Please design the fixed axle for a track wheel; the wheel turns on it, the axle doesn't. From the wheel's middle, two 6204 bearings (20 mm bore, 14 mm wide) have their inner faces 28 mm out. Beyond each is a loose spacer, 30 mm long with a 20.3 mm bore, then a 3 mm thick seat from 72 to 75 mm out with a slot 17.3 mm wide, which must stop the axle turning. Outside that, a side plate lets an M10 bolt through at each end, reaching to 56.5 mm from the middle. Tightening it must clamp spacer and inner ring firmly. The wheel carries up to 4 kN in its middle. Wet, dirty surroundings; 1,920 axles a year.

C45 bar is turned in steps, then the end flats are milled and the piece is zinc-plated.

The middle is 25 mm in diameter, and its shoulders at 28 mm out stop the inner rings. Outside them the seats are 19.99 mm, so the bearings slide on with almost no play.

The axle is 149 mm long, so each end stops 0.5 mm short of the side plate. The bolt therefore pulls on seat, spacer and ring, and never just on the axle's end. Flats 17 mm apart, on the last 3 mm, fit the slot.

Each end has an M10 thread 23 mm deep. The bolt uses 18 mm of it and can't bottom.

Half the load acts at each seat, 38 mm outside the bearing's middle: 2,000 x 38 = 76 N m on a 20 mm section is 97 MPa. C45 carries that easily, even with the step at the shoulder.

The part in FreeCAD (millimetres):

```python
"""Axle."""

import math

import FreeCAD as App
import Part
from FreeCAD import Vector

SIDES = (-1, 1)
PITCHES = {4: 0.7, 8: 1.25, 10: 1.5, 16: 2}  # metric coarse threads
BEARING_X = 28
RAIL_GAP = 150
SEAT_T = 3
AXLE_SHORT = 0.5
AXLE_D, AXLE_SEAT, AXLE_FLATS, AXLE_L = 25, 19.99, 17, RAIL_GAP - 2 * AXLE_SHORT
SHAFT_TAP, SHAFT_TAP_L, SHAFT_DRILL_L = 10, 23, 29
LEAD_IN = 0.5


def grid(size, at=(0, 0)):
    """The four corners of a rectangular bolt pattern."""
    return [(at[0] + a * size[0] / 2, at[1] + b * size[1] / 2) for a in SIDES for b in SIDES]


def tapped_end(z, way):
    """Outline corners of a blind M10 hole in the shaft end at z, from the drill's point to the mouth; way points out of the shaft."""
    core = (SHAFT_TAP - PITCHES[SHAFT_TAP]) / 2
    point = core / math.tan(math.radians(70))
    depths = [(0, SHAFT_DRILL_L + point), (core, SHAFT_DRILL_L), (core, SHAFT_TAP_L), (SHAFT_TAP / 2, SHAFT_TAP_L), (SHAFT_TAP / 2, LEAD_IN),
              (SHAFT_TAP / 2 + LEAD_IN, 0)]
    return [(r, z - way * depth) for r, depth in depths]


end = AXLE_L / 2
half = tapped_end(end, 1) + [(AXLE_SEAT / 2 - LEAD_IN, end), (AXLE_SEAT / 2, end - LEAD_IN), (AXLE_SEAT / 2, BEARING_X), (AXLE_D / 2, BEARING_X)]
outline = [Vector(r, 0, z) for r, z in half + [(r, -z) for r, z in half[::-1]]]
profile = Part.Face(Part.makePolygon(outline + outline[:1]))
axle = profile.revolve(Vector(0, 0, 0), Vector(0, 0, 1), 360)
flats = [Part.makeBox(AXLE_D, AXLE_D, 2 * SEAT_T, Vector(-AXLE_D / 2, y - AXLE_D / 2, z - SEAT_T))
         for y, z in grid((AXLE_FLATS + AXLE_D, AXLE_L))]
axle = axle.cut(flats).removeSplitter()

result = axle
Part.show(result)
```
